In orbit, hydrazine floats about its tank, and something must lead it along the wall to the outlet. Four such guides stand upright in the tank, 90 degrees apart. The tank has two titanium half spheres of 327 mm inside radius, joined by a titanium ring 8 mm thick with a 318 mm inside radius. The half spheres' centres lie 4 mm below and above the ring's middle plane. At the bottom outlet stands a screened can of 35 mm radius. The guides go in before the tank is closed, and nothing can be repaired later. Four are needed a year.

Surface tension draws liquid into the narrowest gap, so the vane should stand closest to the wall near the outlet. I cut a C-shaped strip with a round outer edge of 326 mm radius, centred on the lower half sphere. Its gap is 1 mm all over the lower half. Over the upper half it widens to about 9 mm near the top, so liquid creeps downward.

The strip is 40 mm wide and ends 37 mm from the axis, 2 mm clear of the can. A notch 8.2 mm high slips over the ring, where the vane is welded.

Titanium grade 2 withstands hydrazine and welds to the titanium ring. The guide holds no pressure, so its 4 mm of sheet are there for stiffness alone, and laser cutting gives the curve without tooling.

The weak point is that both long arms are free beyond the ring. In 1 mm sheet they would be too limp: each g sideways would bend a tip by about 20 mm, at 26 mm a lower tip's edge would strike the wall, and a launch brings several g. The bend falls with the square of the thickness, so in 4 mm sheet it is 20 / 16, or about 1.3 mm per g. The thicker edge strikes the wall at 23 mm, which takes about 18 g. The price is weight: four vanes weigh 2.6 kg, 1.9 kg more than in 1 mm sheet. Bands round the ends of thin vanes would save most of that, but would add eight welds that nobody could repair later. The arms need a vibration test before the tank is closed.

CAD program (CadQuery, mm):

```python
"""Tank vane. Four of them wick the weightless liquid along the wall to the can at the outlet; the gap to the wall narrows from the top down to the ring, and stays 1 mm below it.
Drawn lying flat: x runs outward from the tank's axis, and y upward from the ring's middle plane."""

import cadquery as cq

BOND = 0.2
TANK_R = 330
TANK_T = 3
GIRTH_T = 8
GIRTH_IN, VANE_W, VANE_T, VANE_GAP, TRAP_R = 318, 40, 4, 1, 35  # thick enough to keep the free arms off the wall at launch

edge = TANK_R - TANK_T - VANE_GAP
outboard = (
    cq.Workplane("XY", origin=(TRAP_R + 2, 0, 0))
    .box(TANK_R, 2 * TANK_R, VANE_T, centered=(False, True, False))
)
girth_notch = (
    cq.Workplane("XY", origin=(GIRTH_IN, 0, 0))
    .box(VANE_W, GIRTH_T + BOND, VANE_T, centered=(False, True, False))
)
vane = (
    cq.Workplane("XY", origin=(0, -GIRTH_T / 2, 0))
    .circle(edge)
    .circle(edge - VANE_W)
    .extrude(VANE_T)
    .intersect(outboard)
    .cut(girth_notch)
)

result = vane
```
